A toy dog with an open mouth needs a red tongue that hangs over its lower lip. 300,000 are needed a year.

- The head is two halves that close sideways on the middle plane. The tongue goes in before they close, and gets no fastener of its own.
- The mouth's rear wall is 1.4 mm thick. At the seam it has a slot 4.1 wide and 1.6 high. Datum: the middle of the slot at the wall's hidden rear face; x forward, z up. That face is round, 4 mm in radius, about an axis across the head at x 4, z 1.05. Behind the slot 4 mm are free.
- The lower lip's surface runs through x 12.5, z -2.2; x 17, z -4.5; and x 19, z -8.8. The upper lip is at x 15.5, z 1.5.
- A child will pull at it: 90 N forward must not free it. Pushing must not lose it inside the head.
- Indoor use; it may be licked.

The slot is closed round the tongue when the halves meet, so a T shape needs no fastener. The stem is 4 by 1.5 mm, and behind the wall a head 8 wide, 2.3 high and 3 thick can't pass. At 90 N the stem sees 90 / 6 = 15 MPa, about half the yield of PP. The head's two arms, loaded 1 mm out, bend at 45 / 3.45 = 13 MPa, and at 26 if only their tips touch. At 1.6 mm thick they would bend at 45 / 0.98 = 46 MPa, about one and a half times the yield of PP. An upright flat front would meet the round wall only near its top, 1.05 mm above the stem's middle, and bend the stem at 90 x 1.05 / 1.5 = 63 MPa. So the head leans by 15 degrees, bottom edge forward, and meets the wall 4 x sin 15° = 1.04 mm below the axis of its round, level with the stem's middle. A tongue that rests on the lip tilts by up to 2 degrees, which lifts that point by 0.15 mm; the stem then sees 15 + 90 x 0.15 / 1.5 = 24 MPa. That is about four fifths of the yield, and a child could choke on the tongue once it is out, so this pull is still to be tested. In front of the wall the stem widens to 6.4 mm, which stops a push.

The blade is about 11.5 wide and 2.5 thick, and curves down over the lip, about 0.4 mm clear of it as drawn. The stem's play in the slot lets it sink until it rests there, which does no harm.

Red PP, injection moulded, gives colour and toughness in one step. The mould parts on the middle plane and opens sideways, so the stem and head narrow by half a degree toward both sides. The blade has no crease along its middle: it would be deepest on the parting plane, and one 0.24 mm deep would catch both halves of the mould by as much. The gate goes on the hidden end.

The model, in CadQuery:

```python
"""Tongue. X points forward and Z up, from the whole dog's origin; the brief's datum lies at x 30.5, y 0, z 84.75."""

import math
import cadquery as cq

LEAN = 0.035
TONGUE = [(39, 84.7, 39, 84.7, 0, 0.5, 2.4, 2.4), (39, 85.5, 39, 83.9, 2.5, 0.5, 2.4, 2.4), (43, 85.6, 42.7, 83.2, 5, 0.5, 2.4, 2.4), (48, 84.4, 46.8, 82, 6, 0.5, 2.4, 2.4),
          (51.8, 81, 49.5, 79.6, 5.6, 0.5, 2.4, 2.4), (52.4, 77.2, 50.6, 76.6, 3, 0.5, 2.4, 2.4), (51.5, 76.9, 51.5, 76.9, 0, 0.5, 2.4, 2.4)]
STEM_W, STEM_T, STEM_X, STEM_Z = 4, 1.5, 30.3, 84.75  # the tongue's stem and the face of its T head
HEAD_T, HEAD_LEAN = 3, 15  # thickness of the T head; its lean in degrees, so that it meets the round wall at the stem's middle


def rib(at, width, height, y0, y1, draft):
    """A bar along Y at (x, z), width by height at y0, that narrows toward y1 by the draft."""
    less = 2 * abs(y1 - y0) * math.tan(math.radians(draft))
    return (
        cq.Workplane("XZ", origin=(at[0], y0, at[1]))
        .rect(width, height)
        .workplane(offset=y0 - y1)
        .rect(width - less, height - less)
        .loft(ruled=True)
    )


def blend(rows, t):
    """The row at t on the smooth curve that the rows guide, from the first row to the last."""
    ends = [[2 * a - b for a, b in zip(rows[i], rows[j])] for i, j in ((0, 1), (-1, -2))]
    rows, k = [ends[0], *rows, ends[1]], max(min(int(t), len(rows) - 2), 0)
    f = t - k
    weights = ((1 - f) ** 3, 3 * f**3 - 6 * f * f + 4, -3 * f**3 + 3 * f * f + 3 * f + 1, f**3)
    return [sum(w * v for w, v in zip(weights, column)) / 6 for column in zip(*rows[k:k + 4])]


def skin_point(rows, t, v):
    """The point of a sculpted body at row t; v runs round from the upper point (0) to the lower (1)."""
    x1, z1, x0, z0, width, mid, upper, lower = blend(rows, t)
    c, s = math.cos(math.pi * v), math.sin(math.pi * v)
    n = upper if c > 0 else lower
    k = (abs(c) ** n + abs(s) ** n) ** (-1 / n)
    f = mid + k * c * (1 - mid if c > 0 else mid) * (1 - LEAN * k * abs(s))
    return cq.Vector(x0 + (x1 - x0) * f, k * s * width, z0 + (z1 - z0) * f)


def sculpt(rows, short=(0.12, 0.12), steps=4, around=48):
    """The left half of a sculpted body. It ends so many rows short of its poles."""
    first, last = short[0], len(rows) - 1 - short[1]
    count, turns, grid = round((last - first) * steps), [j / around for j in range(around + 1)], []
    for i in range(count + 1):
        t = first + (last - first) * i / count
        ring = [skin_point(rows, t, v) for v in turns]
        if i in (0, count):
            plane = cq.Plane(ring[0], normal=(ring[-1] - ring[0]).cross(cq.Vector(0, 1, 0)))
            ring = [p.projectToPlane(plane) for p in ring]
        grid.append(ring)
    skin = cq.Face.makeSplineApprox(grid, tol=0.04, minDeg=3, maxDeg=3)
    edges = sorted(skin.Edges(), key=lambda e: e.positionAt(0.5).y, reverse=True)
    ends, rims = edges[:2], edges[2:]
    chords = [cq.Edge.makeLine(e.startPoint(), e.endPoint()) for e in ends]
    loops = [*([e, c] for e, c in zip(ends, chords)), [*rims, *chords]]
    caps = [cq.Face.makeFromWires(cq.Wire.assembleEdges(loop)) for loop in loops]
    return cq.Solid.makeSolid(cq.Shell.makeShell([skin, *caps])).fix()


blade = sculpt(TONGUE, short=(0.3, 0.2))
part = cq.Workplane(obj=blade).union(cq.Workplane(obj=blade.mirror("XZ")))
for way in (1, -1):  # stem and T head
    part = part.union(rib((STEM_X + 1, STEM_Z), 4, STEM_T, 0, way * STEM_W / 2, 0.5))
    part = part.union(rib((STEM_X + 7.6, STEM_Z), 10.4, STEM_T - 0.1, 0, way * (STEM_W - 0.8), 0.5))
    head = rib((STEM_X - HEAD_T / 2, STEM_Z), HEAD_T, STEM_T + 0.8, 0, way * STEM_W, 0.5)
    part = part.union(head.rotate((STEM_X, 0, STEM_Z), (STEM_X, 1, STEM_Z), -HEAD_LEAN))  # bottom edge forward

result = part
```
